A desk lamp's shade sits behind a bare opal globe and should look like an open flower, pale inside. Heights run toward the bulb from the back face of its holder.
- The holder is a stock 2 1/4 inch cup: floor 0.6 mm thick, inside diameter 62.3 mm, rim at 10.5 mm with its inner edge rounded 0.5 mm. A threaded ring, 33 mm across, stands in it up to 5 mm.
- It takes a lip 57 mm across, held by three radial M3 screws with chamfered points, their axes at 6 mm. The shade must sit without rattling.
- The globe is 80 mm across, centred at 65 mm.
- At most 210 mm across and 160 g, since a friction hinge carries it.
- Edges get touched when the lamp is aimed.
- 1,000 a year.

Free-standing petals need stiffness, so the shade is 0.5 mm drawing steel DC01, about 130 g, painted. Aluminium would be lighter but a third as stiff.

It is spun in one piece. The neck has a 57 mm lip with a 45 degree back, then narrows to 52 mm. The screw points wedge behind the lip and pull the shade back until its cone, sloping 25 degrees, lies on the holder's rim. That stops any rattle. The narrow throat means a mandrel that comes apart. A 44 mm hole clears the threaded ring.

At 86 mm radius the cone folds into a steeper skirt, which is milled into 18 round petals, 189 mm across the tips. The notches end in a 1.1 mm radius, 1.5 mm past the fold, so there is no sharp corner to tear. They are cut square to the sheet, so neither corner of the edge is acute. Milling still leaves burrs that can cut fingers, so the petals are deburred and both corners rounded about 0.1 mm before painting.

CAD program (FreeCAD, mm):

```python
"""Shade."""

from math import cos, radians, sin, tan
import FreeCAD as App
import Part
from FreeCAD import Vector

EDGE = 0.5
HOLDER_D = 63.5
HOLDER_H = 10.5
HOLDER_T = 0.6
SHADE_T, FITTER_D, SHADE_HOLE, BACK_Z, LIP_Z, LIP_W = 0.5, 57, 44, 1.5, 3, 2.5  # 2 1/4 inch shade fitter
SLOPE, FOLD_R, SKIRT_W, SKIRT_H = radians(25), 86, 9.5, 16
LIP_R, SEAT_R = FITTER_D / 2 - SHADE_T, HOLDER_D / 2 - HOLDER_T + EDGE
APEX_Z = HOLDER_H - EDGE + (EDGE + SHADE_T) / cos(SLOPE) - SEAT_R * tan(SLOPE)  # the cone lies on the holder's rim
THROAT, FOLD = ((r, APEX_Z + r * tan(SLOPE), 1.5) for r in (LIP_R - LIP_W, FOLD_R))
SKIRT = (FOLD_R + SKIRT_W, FOLD[1] + SKIRT_H, 0)
SHADE_PROFILE = [(SHADE_HOLE / 2, BACK_Z, 0), (LIP_R, BACK_Z, 1), (LIP_R, LIP_Z, 1), (THROAT[0], LIP_Z + LIP_W, 1.5), THROAT, FOLD, SKIRT]
PETALS = 18
PETAL_R = 14
NOTCH_AT, NOTCH_R, NOTCH_TURN = 1.5, 1.1, radians(85)  # the notches end round, just past the fold
ON_SKIRT = App.Placement(
    Vector(FOLD_R, 0, FOLD[1]),
    App.Rotation(Vector(0, 1, 0), Vector(SKIRT_W, 0, SKIRT_H), Vector(SKIRT_H, 0, -SKIRT_W), "XZY"),
)  # y runs from the fold to the rim


def outline(profile, thickness):
    """Ends of the straight runs between the bends, on the mandrel and on the sheet's far side."""
    corners = [Vector(x, 0, z) for x, z, _ in profile]
    ways = [(b - a).normalize() for a, b in zip(corners, corners[1:])]
    near = [corners[0]]
    for corner, (_, _, radius), u, v in zip(corners[1:-1], profile[1:-1], ways, ways[1:]):
        reach = radius * tan(u.getAngle(v) / 2)
        near += [corner - u * reach, corner + v * reach]
    near.append(corners[-1])
    far = [p + ways[i // 2].cross(Vector(0, -1, 0)) * thickness for i, p in enumerate(near)]
    return near, far


def line(start, end):
    """Straight edge."""
    return Part.LineSegment(start, end).toShape()


def bend(before, start, end):
    """Arc that carries on smoothly from the straight run before it."""
    way = (start - before).normalize()
    chord = end - start
    length = chord.Length
    middle = start + (way * length + chord) * (0.5 / (1 + way.dot(chord) / length))
    return Part.Arc(start, middle, end).toShape()


def face_edges(side):
    """Straight runs and bends along one side of the sheet, in order."""
    edges = [line(side[0], side[1])]
    for before, start, end, after in zip(side[::2], side[1::2], side[2::2], side[3::2]):
        edges += [bend(before, start, end), line(end, after)]
    return edges


def spun(profile, thickness):
    """Sheet of one thickness over a mandrel."""
    near, far = outline(profile, thickness)
    edges = face_edges(near) + [line(near[-1], far[-1])] + face_edges(far)[::-1] + [line(far[0], near[0])]
    section = Part.Face(Part.Wire(edges))
    return section.revolve(Vector(0, 0, 0), Vector(0, 0, 1), 360)


def notch():
    """A notch as drawn on the skirt, from its root to just past the petals' tips."""
    root_x, root_y = NOTCH_R * sin(NOTCH_TURN), NOTCH_AT + NOTCH_R * (1 - cos(NOTCH_TURN))
    tip_x, tip_y = root_x + PETAL_R * sin(NOTCH_TURN), root_y + PETAL_R * (1 - cos(NOTCH_TURN))
    mid_x, mid_y = tip_x - PETAL_R * sin(NOTCH_TURN / 2), tip_y - PETAL_R * (1 - cos(NOTCH_TURN / 2))
    left_tip, right_tip = Vector(-tip_x, tip_y, 0), Vector(tip_x, tip_y, 0)
    left_root, right_root = Vector(-root_x, root_y, 0), Vector(root_x, root_y, 0)
    around = Part.makePolygon([
        right_tip,
        Vector(tip_x + 2, tip_y, 0),
        Vector(tip_x + 2, tip_y + PETAL_R, 0),
        Vector(-tip_x - 2, tip_y + PETAL_R, 0),
        Vector(-tip_x - 2, tip_y, 0),
        left_tip,
    ])
    arcs = [
        Part.Arc(left_tip, Vector(-mid_x, mid_y, 0), left_root).toShape(),
        Part.Arc(left_root, Vector(0, NOTCH_AT, 0), right_root).toShape(),
        Part.Arc(right_root, Vector(mid_x, mid_y, 0), right_tip).toShape(),
    ]
    face = Part.Face(Part.Wire(arcs + around.Edges))
    face.Placement = ON_SKIRT
    return face


shade = spun(SHADE_PROFILE, SHADE_T)
through = ON_SKIRT.Rotation.multVec(Vector(0, 0, 4))
cutter = notch().translated(through * -1).extrude(through * 2)  # square to the sheet, so that neither corner of the edge is acute
for i in range(PETALS):
    shade = shade.cut(cutter.rotated(Vector(0, 0, 0), Vector(0, 0, 1), i * 360 / PETALS))

result = shade.removeSplitter()
Part.show(result)
```
